- Keeps the wave generator of a strain wave reducer in place along the motor's shaft. A key carries the torque.
- Datum: the shaft's end face, which is flush with the generator's hub.
- The shaft is 14 across, with an M4 thread in its end.
- The hub is 30 across, with three M3 threads on a 22 circle, 120° apart.
- Both faces lie in a round pocket 33 across.
- Thrust along the axis: take 150 N, in either direction.
- It turns with the motor, in grease.
- Two in each robot, 1,200 a year.

The thrust changes direction, so the washer must tie hub and shaft together both ways. It lies across both faces. The central M4 stops the hub from leaving the shaft. The three M3 pull the hub against the washer, which then bears on the shaft's end.

It is a disc 30 mm across, as wide as the hub, with 1.5 mm of room all round in the pocket. The middle hole is 4.5 mm; three of 3.4 mm lie on the 22 mm circle.

At 3 mm thickness, 150 N acting 7.5 mm outside the M4 head's edge bend the ring there at 150 × 7.5/33 = 34 MPa, which is low for steel. Free-cutting steel is turned and parted from bar, then drilled. Tumbling takes off burrs that would end up in the grease, and blackening adds no thickness.

The model, in CadQuery:

```python
"""Wave generator washer."""

import cadquery as cq

CLEARANCE = {2.5: 2.9, 3: 3.4, 4: 4.5, 5: 5.5, 8: 9, 10: 10.5}
LEAD_IN = 0.5
WAVE_WASHER_D, WASHER_T = 30, 3
WAVE_SCREWS = (22 / 2, 60, 360, 3)  # radius, first angle, sweep, count

washer = (
    cq.Workplane("XY")
    .circle(WAVE_WASHER_D / 2)
    .extrude(WASHER_T)
    .faces(">Z")
    .edges()
    .chamfer(LEAD_IN)
    .faces(">Z")
    .workplane(origin=(0, 0, WASHER_T))
    .hole(CLEARANCE[4])
    .faces(">Z")
    .workplane(origin=(0, 0, WASHER_T))
    .polarArray(*WAVE_SCREWS)
    .hole(CLEARANCE[3])
)

result = washer
```
